300 of these are needed a year, to fasten a forearm prosthesis's strut to its socket and to give an optional carrying strap a place to button on. The datum is the part's seat, the floor of a round recess in the strut, 9.6 mm wide and about 0.8 mm deep. From there a 4.5 mm hole leads down to an M4 nut thread that begins at 3.5 mm and ends at 7.5 mm; soft silicone lies under it and must not be pierced. The strap is up to 3 mm thick and may pull sideways with 58 N. The strut can pull along the axis with 240 N. The limb centre fits and removes the part from outside with a plain screwdriver.

One turned piece does both jobs: a screw below the seat and a necked button above it. Stainless 303 turns freely and stands daily wear.

The M4 stud is 7 mm long. It engages 3.5 mm of the nut and stops 0.5 mm before the nut's end, clear of the silicone. A relief 1.2 mm long under the head lets the seat bear flat. At its 3.12 mm diameter, 240 N gives 31 MPa.

The foot is 9 mm across and 0.8 mm thick, so it fills the recess about flush. Above it a 5.5 mm neck leaves 3.7 mm of height for the 3 mm strap, and a 9 mm head, 1.5 mm thick, keeps the strap on. The head has a screwdriver slot 1.2 mm wide and 0.8 mm deep, which leaves 0.7 mm of metal under it.

The part in build123d (millimetres):

```python
"""Strut post."""

import math
from build123d import *

M4 = 4
RELIEF_W, RELIEF = 1.2, 0.78  # width of a thread's relief, and its share of the diameter
SLOT_W = 1.2
CAP_D = 13
STRUT_POST_D, STRUT_POST_NECK, STRUT_POST_H, STRUT_STUD, STRUT_SLOT = 9, 5.5, 6, 7, 0.8


def turned(profile):
    """The half section of a round piece, from its (diameter, z) corners."""
    with BuildSketch(Plane.XZ) as sketch:
        with BuildLine():
            Polyline([(d / 2, z) for d, z in profile], close=True)
        make_face()
    return sketch.sketch


def land(d, start, end, first=0, last=0):
    """The corners of one diameter of a profile; first and last are its chamfers (negative in a bore)."""
    way = math.copysign(1, end - start)
    head = [(d - 2 * first, start), (d, start + way * abs(first))] if first else [(d, start)]
    return head + ([(d, end - way * abs(last)), (d - 2 * last, end)] if last else [(d, end)])


def thread(d, start, end):
    """A male thread from its tip at start, with the relief before the shoulder at end."""
    return [*land(d, start, end - RELIEF_W, 0.4), *land(RELIEF * d, end - RELIEF_W, end)]


STRUT_POST = [(0, -STRUT_STUD), *thread(M4, -STRUT_STUD, 0), *land(STRUT_POST_D, 0, 0.8), *land(STRUT_POST_NECK, 0.8, STRUT_POST_H - 1.5),
              *land(STRUT_POST_D, STRUT_POST_H - 1.5, STRUT_POST_H, 0, 0.4), (0, STRUT_POST_H)]
profile = STRUT_POST
slot_at = STRUT_POST_H
depth = STRUT_SLOT

with BuildPart() as part:
    revolve(turned(profile), Axis.Z)
    if slot_at is not None:
        with Locations((0, 0, slot_at)):
            Box(2 * CAP_D, SLOT_W, 2 * depth, mode=Mode.SUBTRACT)

result = part.part
```
